- Pivot on which a table's head tilts from 0 to 90°. One design serves both sides.
- Datum: its mounting face; distances outwards along the tilt axis.
- Behind it: a flat seat 132 mm across or more, with a centring bore 50 mm wide and 9 mm deep.
- Cheek: iron, inner face at 12 mm, oiled bore of 170 mm. The trunnion may fill the bore up to 40 mm.
- End play against the cheek: 0.3 mm.
- Cap: bolted to the trunnion's end at 40 mm. On one side it also locks the tilt.
- Room: a 239 mm recess between seat and cheek.
- Loads: about the axis, from cap to seat, 1,100 Nm in cutting and 1,600 Nm when the crank is forced against a stop; 4.4 kN along the axis.
- M12 screws here are tightened to 40 kN.
- 80 a year, two to a table.

Torque decides the screws. Five M12 on a 48 mm radius hold 5 × 40,000 × 0.12 × 0.048 = 1,150 Nm by friction, enough for cutting. A 10 mm dowel in the sixth place takes the rest at a stop: 450/0.048 = 9.4 kN, or 120 MPa.

The journal is 169.94 mm, for 0.06 mm of play. It is hollowed to 120 mm, so the screw heads sink inside and the cap can close over them. Six M12 threads run down its 25 mm wall at 72 mm radius and carry 6 × 40,000 × 0.12 × 0.072 = 2,070 Nm from the cap.

A 236 mm flange ends at 11.7 mm, which gives the 0.3 mm of end play, and takes the side thrust on a broad face. A 50 mm spigot, 8 mm long, centres the part.

It is turned from C45. Spigot and flange are cut while it is held by the journal, which is ground last. In a plain corner between journal and flange the grinding wheel would leave a radius. One of 0.5 mm would meet a sharp edge of the cheek's bore some 0.3 mm before the flange does, and use up the end play. So a relief 2.5 mm wide, and 0.5 mm deep from the ground size, is turned into the journal beside the flange before grinding. The turning tool leaves a radius too, but at that depth one of up to 0.4 mm stays below the journal's surface, clear of the bore's edge.

CAD program (build123d, mm):

```python
"""Trunnion."""

import math
from build123d import *


class Turned:
    """(radius, z) outlines; grooves as (root diameter, z, width)."""

    def __init__(self, outside, inside=(), grooves=()):
        self.outside, self.inside, self.grooves = outside, inside, grooves


class Holes:
    """Equal holes, drilled from their places along one direction."""

    def __init__(self, name, kind, d, depth, places, along=(0, 0, -1), counterbore=None, countersink=None, pitch=None):
        self.name, self.kind, self.d, self.depth, self.places, self.along = name, kind, d, depth, places, along
        self.counterbore, self.countersink, self.pitch = counterbore, countersink, pitch


COARSE = {3: 0.5, 4: 0.7, 5: 0.8, 6: 1, 8: 1.25, 10: 1.5, 12: 1.75}
UP = (Align.CENTER, Align.CENTER, Align.MIN)


def polar(r, angle, *z):
    return (r * math.cos(math.radians(angle)), r * math.sin(math.radians(angle)), *z)


def steps(z, *rungs, edge=0.5):
    """Outline of a stepped shaft from (diameter, end) rungs, with its edges broken; of a bore, if edge is negative."""
    points, sizes = [], [None, *(d for d, _ in rungs), None]
    for before, (d, end), after in zip(sizes, rungs, sizes[2:]):
        first, last = (edge * bool(d and (other is None or (d - other) / edge > 2)) for other in (before, after))
        points += [(d / 2 - first, z), (d / 2, z + abs(first)), (d / 2, end - abs(last)), (d / 2 - last, end)]
        z = end
    return list(dict.fromkeys(points))


RUN = 0.06
SLIP = 0.03
END_PLAY = 0.3
JOURNAL_D = 170
FLANGE_D, FLANGE_T = 236, 12
TRUNNION_L, TRUNNION_GRIP, HOLLOW_D, SPIGOT_D, SPIGOT_L, TRUNNION_SCREW_R = 40, 18, 120, 50, 8, 48
CAP_SCREW_R = 72
RELIEF_W, RELIEF_DEPTH = 2.5, 0.5  # in the journal beside the flange, for the grinding wheel; corner radius 0.4 at most


def frame(at, z, x=None):
    return Location(Plane(at, x_dir=x, z_dir=z))


def ring(r, z, angles):
    return [polar(r, a, z) for a in angles]


TRUNNION_ANGLES = range(60, 360, 60)


def spin(points, mode=Mode.ADD):
    with BuildSketch(Plane.XZ) as section:
        with BuildLine():
            Polyline(*points, close=True)
        make_face()
    revolve(section.sketch, Axis.Z, mode=mode)


def turn(shape):
    (_, z0), (_, z1) = shape.outside[0], shape.outside[-1]
    spin([(0, z0), *shape.outside, (0, z1)])
    if shape.inside:
        spin([(0, shape.inside[0][1]), *shape.inside, (0, shape.inside[-1][1])], Mode.SUBTRACT)
    for d, z, width in shape.grooves:
        spin([(d / 2, z), (d, z), (d, z + width), (d / 2, z + width)], Mode.SUBTRACT)


def drill(table):
    for h in table:
        with Locations(*[frame(p, h.along) for p in h.places]):
            Cylinder(h.d / 2, h.depth, align=UP, mode=Mode.SUBTRACT)
            if h.kind == "tap":
                pitch = h.pitch or COARSE[h.d]
                Cylinder(round(h.d - pitch - 0.001, 1) / 2, h.depth + 3 * pitch, align=UP, mode=Mode.SUBTRACT)
            if h.counterbore:
                Cylinder(h.counterbore[0] / 2, h.counterbore[1], align=UP, mode=Mode.SUBTRACT)
            if h.countersink:
                Cone(h.countersink / 2, 0, h.countersink / 2, align=UP, mode=Mode.SUBTRACT)


TRUNNION = Turned(steps(-SPIGOT_L, (SPIGOT_D - SLIP, 0), (FLANGE_D, FLANGE_T - END_PLAY), (JOURNAL_D - RUN, TRUNNION_L), edge=1),
                  steps(-SPIGOT_L, (32, TRUNNION_GRIP), (HOLLOW_D, TRUNNION_L), edge=-0.5),
                  [(JOURNAL_D - RUN - 2 * RELIEF_DEPTH, FLANGE_T - END_PLAY, RELIEF_W)])
TRUNNION_HOLES = [
    Holes("housing screws", "drill", 13.5, TRUNNION_GRIP, ring(TRUNNION_SCREW_R, TRUNNION_GRIP, TRUNNION_ANGLES)),
    Holes("dowel", "ream", 10, TRUNNION_GRIP, ring(TRUNNION_SCREW_R, TRUNNION_GRIP, [0])),
    Holes("cap screws", "tap", 12, 25, ring(CAP_SCREW_R, TRUNNION_L, range(0, 360, 60))),  # the cap that locks the tilt takes all six, the other cap three
]

with BuildPart() as trunnion:
    turn(TRUNNION)
    drill(TRUNNION_HOLES)

result = trunnion.part
```
